- Joins a robot's upper arm to its forearm. Datum: elbow axis, along y; x forward, z up.
- Elbow reducer: face y −46, pilot 113, sixteen M5 on 123. Motor: face y 22, pilot 70, four M6 on 90.
- Forearm's roll axis: along x at z 135. Reducer: face x 140, pilot 90, twelve M4 on 102.
- Roll motor, inside: 60 square, on y 60, z 135, reaching 135 mm forward from x −60. Its belt, a bearing plate and a cover lie behind x −60.
- Cable conduit: M36 × 2 fitting at (14, −146, 130), from below.
- Two 20 mm stop pins, pressed 32 deep, facing right from y −80 at (x 78, z 81) and (−91, 66). Their 32 mm buffers meet the upper arm's flat sides, 69 mm either side of its middle, at about y −100.
- Peaks: elbow 612 N m, roll 137.
- The shoulder lifts this part on a 640 mm lever.
- Dust and oil mist. 800 a year.

Weight counts on a 640 mm lever, so this is A356 with 7 mm walls, 6 in the wing's roof. Sand casting makes the crossed barrels and the motor's box as one piece, and the milled seats hold both axes square.

The box reaches forward to x 90, which lets the 135 mm motor lie beside the roll axis. A hollow wing runs out to y −175, over the conduit's fitting, and leads the cables into the same room. One core shapes box, wing and roll barrel. The rear is open, so motor and belt can be reached with the cover off.

Both stop pins stand 112 mm from the elbow axis. The arm's flat side stops them 69 + 16 = 85 mm from its middle and pushes square to itself, on a lever of √(112.4² − 85²) = 74 mm, so the peak torque gives 612 / 0.074 = 8.3 kN. Each sits in a boss that narrows from 40 mm across to 36 at its mouth, and a web joins the two barrels. The pins' holes are 52 deep, 2 more than the pins need.

The rear pin sets the depth. The cover's room cuts its boss flat 5 mm above the hole, and the arm pushes this pin upward, 20 mm outside the mouth. Held only the brief's 32 mm deep, the pin would load the mouth with 8.3 / 32 × (1 + 6 × 36 / 32) = 2.0 kN per mm of depth. Two shear planes of 7.3 mm would carry that at 137 MPa, and A356-T6 yields in shear at about 95. So both pins sit 50 deep, which brings 8.3 / 50 × (1 + 6 × 45 / 50) = 1.06 kN per mm and 73 MPa. Pins 18 mm longer are asked of their designer, for this housing alone: the turret's stops keep the short ones, as their holes are 34 and 48 deep.

The part in CadQuery (millimetres):

```python
"""Elbow housing."""

import math
import cadquery as cq

ELBOW_Z = 135
DRAFT = 1.5
LEAD_IN = 0.5
SPOT_DEPTH = 1.5  # of a screw's seat under the cast skin
J3_R, J3_FACE_Y, J3_Y, J3_MOTOR_Y = 80, -68, -90, 22
J4_R, J4_FACE_X, J4_X = 80, 157, 161
HOUSE_X, HOUSE_Y, HOUSE_Z, HOUSE_WALL = (-60, 90), (-72, 103), (84, 204), 7
WING_X, WING_Y, WING_Z = (-54, 60), -175, (133, 194)
INLET_X, INLET_Y, INLET_Z = 14, -146, 130
J3_STOPS, J3_STOP_Y = ((78, 81), (-91, 66)), -80
STOP_D = 20
STOP_SOCKET = 50  # keeps the rear pin from shearing out of its boss
STOP_BOSS = 48
ZERO_D = 5  # of the gauge pin that sets an axis to its zero
MOTOR_1000 = dict(pilot=70, pcd=90, screw=6)
RV_J3 = dict(od=133, pilot=113, z1=44, pcd=123, count=16, screw=5)
WAVE_J4 = dict(od=115, pilot=90, z1=21, pcd=102, count=12, screw=4)
METRIC = {3: (0.5, 3.4, 5.5, 2.5), 4: (0.7, 4.5, 7, 3), 5: (0.8, 5.5, 8.5, 4), 6: (1, 6.6, 10, 5), 8: (1.25, 9, 13, 6), 10: (1.5, 11, 16, 8), 12: (1.75, 13.5, 18, 10)}
TAP_DRILL = {3: 2.5, 4: 3.3, 5: 4.2, 6: 5, 8: 6.8, 10: 8.5, 12: 10.2}
FITTING_THREAD = 36
X, Y, Z = cq.Vector(1, 0, 0), cq.Vector(0, 1, 0), cq.Vector(0, 0, 1)


class Holes:
    def __init__(self, points, out, d, depth, core=0):
        self.points = [cq.Vector(p) for p in points]
        self.out, self.d, self.depth, self.core = out, d, depth, core


class Seat:
    def __init__(self, at, out, steps):
        self.at, self.out, self.steps = at, out, steps


def face(origin, out):
    """The plane at origin that looks along out."""
    return cq.Plane(origin, Y if abs(out.x) > 0.5 else X, out)


def ring(centre, out, pcd, count):
    """A bolt circle, half a step off the plane's x."""
    plane = face(centre, out)
    angles = [math.radians((k + 0.5) * 360 / count) for k in range(count)]
    return [plane.toWorldCoords((pcd / 2 * math.cos(a), pcd / 2 * math.sin(a), 0)) for a in angles]


def tapped(points, out, m, depth, through=False):
    return Holes(points, out, m, depth, depth if through else depth + 3 * METRIC[m][0])


def drilled(points, out, d, depth):
    return Holes(points, out, d, depth)


def lifted(holes, by):
    return [p + holes.out * by for p in holes.points]


def spot_faces(holes, d):
    """Seats, cut through the cast skin, for screws."""
    return drilled(lifted(holes, SPOT_DEPTH), holes.out, d, SPOT_DEPTH)


def turned(outside, at, blends=()):
    """Revolves the section under an outline (radius, height); blends: (corner of the outside, radius)."""
    foot = (0, outside[0][1])
    section = cq.Sketch().polygon([foot, *outside, (0, outside[-1][1]), foot])
    for k, radius in blends:
        corner = cq.selectors.NearestToPointSelector((*outside[k], 0))
        section = section.vertices(corner).fillet(radius).reset()
    plane = cq.Plane(at.origin, at.xDir, at.yDir * -1)
    return cq.Workplane(plane).placeSketch(section).revolve(360, (0, 0, 0), (0, 1, 0))


def boss(origin, out, d, length):
    """A cast round, d across at its root, with draft."""
    return turned([(d / 2, 0), (d / 2 - length * math.tan(math.radians(DRAFT)), length)], face(origin, out))


def blend(casting, feature, radius):
    """Adds a feature and fillets the line along which it meets the casting."""
    old = cq.Compound.makeCompound(casting.edges().vals() + feature.edges().vals())

    def is_new(edge):
        return old.distance(cq.Vertex.makeVertex(*edge.positionAt(0.5).toTuple())) > 1e-3

    return casting.union(feature).edges().filter(is_new).fillet(radius)


def panel(u0, u1, v0, v1, r):
    return cq.Sketch().push([((u0 + u1) / 2, (v0 + v1) / 2)]).rect(u1 - u0, v1 - v0).reset().vertices().fillet(r).reset()


def prism(sketch, start, end, edge=0):
    """Extrudes a sketch of (x, z) along Y with draft, and rounds its far edge."""
    body = cq.Workplane("XZ", origin=(0, start, 0)).placeSketch(sketch).extrude(start - end, taper=DRAFT)
    if edge:
        body = body.faces(">Y" if end > start else "<Y").edges().fillet(edge)
    return body


def parted(sketch, low, high, edge=0):
    """A cast prism, drafted both ways from the parting at 0."""
    return prism(sketch, 0, low, edge).union(prism(sketch, 0, high, edge))


def rod(points, out, d, depth):
    """Cylinders that go depth in from their mouths."""
    rods = [cq.Solid.makeCylinder(d / 2, depth, cq.Vector(p), out * -1) for p in points]
    return cq.Workplane(obj=cq.Compound.makeCompound(rods))


def drill(body, *patterns):
    for holes in patterns:
        body = body.cut(rod(holes.points, holes.out, holes.d, holes.depth))
        if holes.core > holes.depth:
            body = body.cut(rod(holes.points, holes.out, TAP_DRILL[holes.d], holes.core))
    return body


def spot_face(body, spots, above=8):
    """The cutter also skims what stands in its way above the skin."""
    return body.cut(rod(lifted(spots, above), spots.out, spots.d, spots.depth + above))


def bore(body, *seats):
    """Cuts seats that narrow through steps (diameter, to depth), the mouth of each step chamfered."""
    for seat in seats:
        z, wall = 0, []
        for d, depth in seat.steps:
            wall += [(d / 2 + LEAD_IN, z), (d / 2, z + LEAD_IN), (d / 2, depth)]
            z = depth
        body = body.cut(turned(wall, face(seat.at, seat.out * -1)))
    return body


J3_ZERO_R = J3_R - 2


def on_j4(x):
    return (x, 0, ELBOW_Z)


J3_SEAT = Seat((0, J3_FACE_Y, 0), -Y, [(RV_J3["od"] + 2, J3_Y + RV_J3["z1"] - J3_FACE_Y), (RV_J3["pilot"], 45)])
J3_MOTOR_SEAT = Seat((0, J3_MOTOR_Y, 0), Y, [(MOTOR_1000["pilot"], 4), (47, 11), (38, 16)])
J4_SEAT = Seat(on_j4(J4_FACE_X), X, [(WAVE_J4["od"] + 3, J4_FACE_X - J4_X + WAVE_J4["z1"]), (WAVE_J4["pilot"], 38)])
J3_CASE_TAPS = tapped(ring((0, J3_Y + RV_J3["z1"], 0), -Y, RV_J3["pcd"], RV_J3["count"]), -Y, RV_J3["screw"], 17)
J3_MOTOR_TAPS = tapped(ring(J3_MOTOR_SEAT.at, Y, MOTOR_1000["pcd"], 4), Y, MOTOR_1000["screw"], 12)
J4_CASE_TAPS = tapped(ring(on_j4(J4_X - WAVE_J4["z1"]), X, WAVE_J4["pcd"], WAVE_J4["count"]), X, WAVE_J4["screw"], 9)
REAR_TAPS = tapped([(HOUSE_X[0], y, z) for y in (HOUSE_Y[0] + 12, HOUSE_Y[1] - 12) for z in (HOUSE_Z[0] + 9, HOUSE_Z[1] - 9)], -X, 5, 10)
REAR_LANDS = (HOUSE_Z[0] + 12, HOUSE_Z[1] - 12)
J4_PLATE_TAPS = tapped([(HOUSE_X[0], y, z) for y in (-20, 16) for z in REAR_LANDS], -X, 5, 12)
J4_PLATE_DOWELS = drilled([(HOUSE_X[0], -2, z) for z in REAR_LANDS], -X, 5, 10)
J4_SLIDE_TAPS = tapped([(HOUSE_X[0], y, z) for y in (40, 64) for z in REAR_LANDS], -X, 5, 12)
PLUG_BRACKET_TAPS = tapped([(HOUSE_X[0], -42, z) for z in REAR_LANDS], -X, 5, 12)
INLET_TAP = Holes([(INLET_X, INLET_Y, INLET_Z)], -Z, FITTING_THREAD, 15, 15)
INLET_SPOT = drilled(lifted(INLET_TAP, 5), -Z, 58, 5)
J3_STOP_HOLES = drilled([(x, J3_STOP_Y, z) for x, z in J3_STOPS], -Y, STOP_D, STOP_SOCKET + 2)
ELBOW_ZERO = drilled([(-J3_ZERO_R, J3_FACE_Y, 0)], -Y, ZERO_D, 10)
J4_ZERO = cq.Vector(0, math.cos(math.radians(35)), math.sin(math.radians(35))) * 68  # the gauge pin goes through the forearm's flange and the ring between it and this housing
FRONT_ZERO = drilled([J4_ZERO + cq.Vector(J4_SEAT.at)], X, ZERO_D, 8)
BREATHER_TAP = tapped([(100, 0, ELBOW_Z + J4_R)], Z, 6, HOUSE_WALL + 1, through=True)
VALVE_TAP = tapped([(8, -54, HOUSE_Z[1] - 3)], Z, 6, HOUSE_WALL, through=True)  # for the user's valves, closed by a screw
VALVE_SPOT = spot_faces(VALVE_TAP, 12.5)
GROMMET_HOLE = drilled([(40, HOUSE_Y[1], 178)], Y, 20, HOUSE_WALL + 1)
ELBOW_TIE = cq.Vector(-25, HOUSE_Y[1], 106)
ELBOW_TIE_TAPS = tapped([ELBOW_TIE + X * x for x in (-12, 12)], Y, 5, HOUSE_WALL + 2, through=True)
J3_DRAIN = Holes([(0, -10, -J3_R - 0.3)], -Z, 6, 8, 34)


def elbow_outside():
    elbow = boss((0, 0, 0), -Y, 2 * J3_R + 1, -J3_FACE_Y).union(boss((0, 0, 0), Y, 2 * J3_R + 1, J3_MOTOR_Y))
    x, z = J3_STOPS[1]
    ear = cq.Sketch().push([(0.6 * x, 0.6 * z)]).slot(0.8 * math.hypot(x, z), STOP_BOSS - 6, math.degrees(math.atan2(z, x))).reset()
    elbow = blend(elbow, parted(ear, J3_FACE_Y + 5, 6, edge=3), 4)
    elbow = elbow.union(parted(panel(HOUSE_X[0] - 40, HOUSE_X[1], *HOUSE_Z, 22), *HOUSE_Y, edge=10))
    elbow = blend(elbow, prism(panel(*WING_X, *WING_Z, 16), HOUSE_Y[0] + 12, WING_Y, edge=9), 4)
    elbow = elbow.union(prism(panel(INLET_X - 28, INLET_X + 28, INLET_Z - 4.5, WING_Z[0] + 10, 4), HOUSE_Y[0] + 5, INLET_Y - 22))  # pad of the conduit fitting
    elbow = elbow.union(turned([(56, 0), (J4_R, 42), (J4_R, J4_FACE_X)], face(on_j4(0), X), blends=[(1, 30), (2, 3)]))
    web = cq.Sketch().polygon([(-48, 0), (58, -36), (140, 78), (140, 110), (-48, 110), (-48, 0)])
    elbow = elbow.union(parted(web, -46, J3_MOTOR_Y - 3))  # web between the barrels
    for x, z in J3_STOPS:
        elbow = elbow.union(boss((x, 0, z), -Y, STOP_BOSS - 8, -J3_STOP_Y))
    cover_room = (
        cq.Workplane("YZ", origin=(HOUSE_X[0] - 55, 0, 0))
        .polyline([(-120, HOUSE_Z[0] - 4), (0, HOUSE_Z[0] - 1), (120, HOUSE_Z[0] - 4), (120, 220), (-120, 220)])
        .close()
        .extrude(55)
    )
    return elbow.cut(cover_room)  # room of the rear cover


def elbow_room():
    """One room through box, wing and barrel."""
    w = HOUSE_WALL
    room = parted(panel(HOUSE_X[0] + 18, HOUSE_X[1] - w, HOUSE_Z[0] + w, HOUSE_Z[1] - w, 15), HOUSE_Y[0] + w, HOUSE_Y[1] - w, edge=4)
    room = room.union(prism(panel(WING_X[0] + w, WING_X[1] - w, INLET_Z + 12, WING_Z[1] - w + 1, 9), HOUSE_Y[0] + 14, WING_Y + w, edge=4))
    room = room.union(turned([(48, 0), (J4_R - w, 44), (J4_R - w, 123), (40, 123), (40, J4_FACE_X)], face(on_j4(0), X), blends=[(1, 24), (2, 6)]))
    rear = panel(HOUSE_Y[0] + 12, HOUSE_Y[1] - 9, HOUSE_Z[0] + 18, HOUSE_Z[1] - 18, 6)
    room = room.union(cq.Workplane("YZ", origin=(HOUSE_X[0], 0, 0)).placeSketch(rear).extrude(30))
    room = room.cut(rod([(0, J3_MOTOR_Y, 0)], Y, 2 * J3_R, 100))
    room = room.cut(rod(J3_STOP_HOLES.points, -Y, STOP_BOSS - 12, STOP_SOCKET + 12))
    return room.cut(rod(lifted(VALVE_TAP, 3), Z, VALVE_SPOT.d, VALVE_TAP.depth + 3))  # keeps the wall under the spot face


def elbow_grease_room():
    return turned([(52, 0), (52, 22), (34, 32)], face((0, -24, 0), Y), blends=[(1, 5), (2, 5)])


elbow = elbow_outside().cut(elbow_room()).cut(elbow_grease_room())
elbow = bore(elbow, J3_SEAT, J3_MOTOR_SEAT, J4_SEAT)
elbow = spot_face(elbow, VALVE_SPOT)
elbow = drill(elbow, J3_CASE_TAPS, J3_MOTOR_TAPS, J4_CASE_TAPS, REAR_TAPS, J4_PLATE_TAPS, INLET_SPOT, INLET_TAP, J3_STOP_HOLES, GROMMET_HOLE, ELBOW_TIE_TAPS, J3_DRAIN)
elbow = drill(elbow, J4_PLATE_DOWELS, J4_SLIDE_TAPS, PLUG_BRACKET_TAPS, ELBOW_ZERO, FRONT_ZERO, BREATHER_TAP, VALVE_TAP)

result = elbow
```
